One link drives the card feed of a hand-cranked printer. It joins a crank pin of 38 mm throw to the top of a swinging rocker, with 204 mm between pin centres. Both pins are steel shoulders, 6.3 mm in diameter, with 2.3 mm between seat and head. The seats aren't in one plane: measured from the machine's centre, the rocker's is at 63.2 mm and the crank's at 70.6 mm. As the crank turns, the link sweeps over a screw head on the crank's axis that stands out to 67.6 mm. If a card jams, the link carries 20 N in push or pull. It works indoors at hand speed, and 12,000 are needed a year.

The two seats are 7.4 mm apart, so the link is a strip with one step of that height. The step is 29 mm from the rocker's hole. From there on the strip runs in the outer plane and passes the screw head with about 3 mm to spare.

Strip 1.9 mm thick leaves 0.4 mm of side play under the pin heads. The 6.5 mm holes give 0.2 mm on the shoulders.

At 20 N the offset bends the step with at most 20 × 7.4 = 148 N mm. On a section of 12.7 x 1.9 mm that is 19 MPa. A straight strip of this section, 204 mm long, would buckle only at about 350 N. Plain DC01 is enough.

It is pierced, stepped and cropped from 12.7 mm strip. The long edges are the strip's own and only the rounded ends are cut, so the die stays small. Tumbling removes the burrs before nickel plating.

CAD program (CadQuery, mm):

```python
"""Link. The origin is the centre of the rocker's hole, on the strip's inner face, 63.4 mm from the machine's centre; X runs to the crank's hole and Z points outward."""

from math import radians, tan
import cadquery as cq

FRAME_W = 120
WALL_Y = FRAME_W / 2
STRIP_T, STRIP_BEND_R, STEP_ANGLE = 1.9, 2, 60
NARROW = 12.7
END_R, END_REACH = 0.56, 0.51  # cropped ends: radius, and reach past the hole, in strip widths
SHIM_T = 0.8
PLAY, END_PLAY = 0.2, 0.5  # END_PLAY: at each end of what spans the folded frame
SHOULDER_HOLE = 6.5
UPRIGHT_Y = WALL_Y + SHIM_T + END_PLAY
FLANGE_T = 1.3
CRANK_Y = WALL_Y + FLANGE_T + END_PLAY
CRANK_T = 2.28
CRANK_STEP = 6.5
LINK_L, LINK_STEP_X = 204, 29
LINK_Y = UPRIGHT_Y + STRIP_T + PLAY
CRANK_OUT = CRANK_Y + CRANK_STEP + CRANK_T
LINK_STEP = CRANK_OUT + PLAY - LINK_Y


def past(width):
    """How far a cropped end reaches past its hole."""
    return END_REACH * width


def stepped_strip(start, end, step_x, rise, t, bend_r, width):
    """A square-ended strip that lies on z = 0 and steps up at step_x."""
    run = rise / 2 / tan(radians(STEP_ANGLE))
    miter = t / 2 * tan(radians(STEP_ANGLE / 2))
    low, high = step_x - run, step_x + run
    strip = (
        cq.Workplane("XZ", origin=(0, width / 2, 0))
        .polyline([
            (start, 0),
            (low + miter, 0),
            (high + miter, rise),
            (end, rise),
            (end, rise + t),
            (high - miter, rise + t),
            (low - miter, t),
            (start, t),
        ])
        .close()
        .extrude(width)
    )
    bends = [
        (low + miter, 0, bend_r + t),
        (low - miter, t, bend_r),
        (high + miter, rise, bend_r),
        (high - miter, rise + t, bend_r + t),
    ]
    for x, z, r in bends:
        strip = strip.edges(cq.selectors.NearestToPointSelector((x, 0, z))).fillet(r)
    return strip


length = LINK_L

strip = stepped_strip(-NARROW, length + NARROW, LINK_STEP_X, LINK_STEP, STRIP_T, STRIP_BEND_R, NARROW)

# cropped round ends, with a hole at each
outline = (
    cq.Workplane("XY", origin=(length / 2, 0, -NARROW))
    .slot2D(length + 2 * past(NARROW), 2 * END_R * NARROW)
    .pushPoints([(-length / 2, 0), (length / 2, 0)])
    .circle(SHOULDER_HOLE / 2)
    .extrude(2 * NARROW)
)

result = strip.intersect(outline)
```
